- Seals a power receptacle to the flat top of its housing on a motor: IP67, outdoors or under coolant splash.
- Datum: the receptacle's axis.
- Receptacle: flange 44.5 square; four M4 screws on a 34.9 mm square; a round back, 35 across, passes through the joint.
- Housing: top about 49 square. Its opening is a cross with arms 40 long and 26 wide, with the screws' blind threads in the corners.
- The joint closes to a gap of 0.8 mm.
- 10,000 a year.

Coolant and oil reach this joint, so I choose nitrile rubber. A flat shape from sheet needs only a steel-rule die.

The narrowest seal is at the ends of the cross, where the housing's land under the flange is (44.5 - 40) / 2 = 2.25 mm wide. So the gasket uses the flange's full 44.5 mm and gives none of that land away. Its 36 mm bore passes the receptacle's back with 0.5 all round; there the rubber reaches past the land into the opening.

Sheet 1 mm thick in a gap of 0.8 is squeezed by 20 %. The screw holes are 4.5, and 4.4 mm of rubber stays between each hole and the bore.

The part in CadQuery (millimetres):

```python
"""Power gasket."""

import cadquery as cq

CLEAR = {3: 3.4, 4: 4.5, 5: 5.5, 6: 6.6}
POWER_FLANGE = 44.5
POWER_HOLES = 34.9
POWER_BACK_D = 35
GASKET_T = 1
side = POWER_FLANGE
holes = POWER_HOLES
screw = 4
bore = POWER_BACK_D + 1

result = (
    cq.Workplane("XY")
    .rect(side, side)
    .extrude(GASKET_T)
    .edges("|Z")
    .fillet(3)
    .faces(">Z")
    .workplane(origin=(0, 0, GASKET_T))
    .hole(bore)
    .faces(">Z")
    .workplane(origin=(0, 0, GASKET_T))
    .rarray(holes, holes, 2, 2)
    .hole(CLEAR[screw])
)
```
